On a battery's control board, six power transistors in a row share 100 A, and this part gathers their current and leads it to a round connection post with an 8.9 mm spigot, 2.8 mm long. From the post's centre, the transistors stand 44 to 104 mm to the right and their leads end 8.8 mm below; the board's edges are 13.8 mm to the left and 18 mm above, with 6 mm spacers centred 11.5 mm above. Over the transistors an aluminium heat sink hangs 6 mm off the board and has to stay 3 mm from live metal. The board's own copper is only 0.07 mm thick, and 2,000 boards are built a year.

The board's own copper can't do this: a track 14 mm wide and 0.07 thick has 1 mm², for 100 A. A separate copper strip has to lie on it.

The heat sink settles the thickness. With 6 mm below it and 3 mm to keep clear, 3 mm is left for metal. A width of 14 mm then gives 42 mm², or 2.4 A/mm², and still passes 1.5 mm below the spacers. Over its 122 mm it has about 0.05 milliohm. The current joins it transistor by transistor, and only the 44 mm next to the post carry all of it, so it costs about a quarter of a watt at full current.

It reaches from 9.8 mm left of the post to 112 mm right, past the last transistor, so each one has a short way into it. A 9 mm hole takes the post's spigot and places it.

Flat ETP copper, cut by laser and tinned so that it takes solder, needs no tool of its own. The corners have 1.5 mm radii.

CAD program (OpenSCAD, mm):

```openscad
// Output strip. x counts from the board's middle, so the post's centre is at x = -96.2, y = 0; z = 0 is the board's face.

$fn = 96;

CELL_T = 64;
COLUMNS = 8;
SEPARATOR_T = 0.5;
SWELL_SET = 1.7;
PITCH = CELL_T + SEPARATOR_T + SWELL_SET;  // of the battery's cells; the post stands in line with the first
CELL_XS = [for (k = [0 : COLUMNS - 1]) PITCH * (k - (COLUMNS - 1) / 2)];
BAR_T = 3;
BMS_X = -135.5;
STRIP_W = 14;
STRIP_FROM = -106;
STRIP_TO = 16;
POST_X = CELL_XS[0] - BMS_X;
POST_SPIGOT = 9;
CORNER_R = 1.5;
eps = 0.01;

module rounded_rectangle(size, r) {
    offset(r = r)
        square([size[0] - 2 * r, size[1] - 2 * r], center = true);
}

difference() {
    translate([(STRIP_FROM + STRIP_TO) / 2, 0, 0])
        linear_extrude(height = BAR_T)
            rounded_rectangle([STRIP_TO - STRIP_FROM, STRIP_W], CORNER_R);

    translate([POST_X, 0, -eps])
        cylinder(h = BAR_T + 2 * eps, d = POST_SPIGOT);
}
```
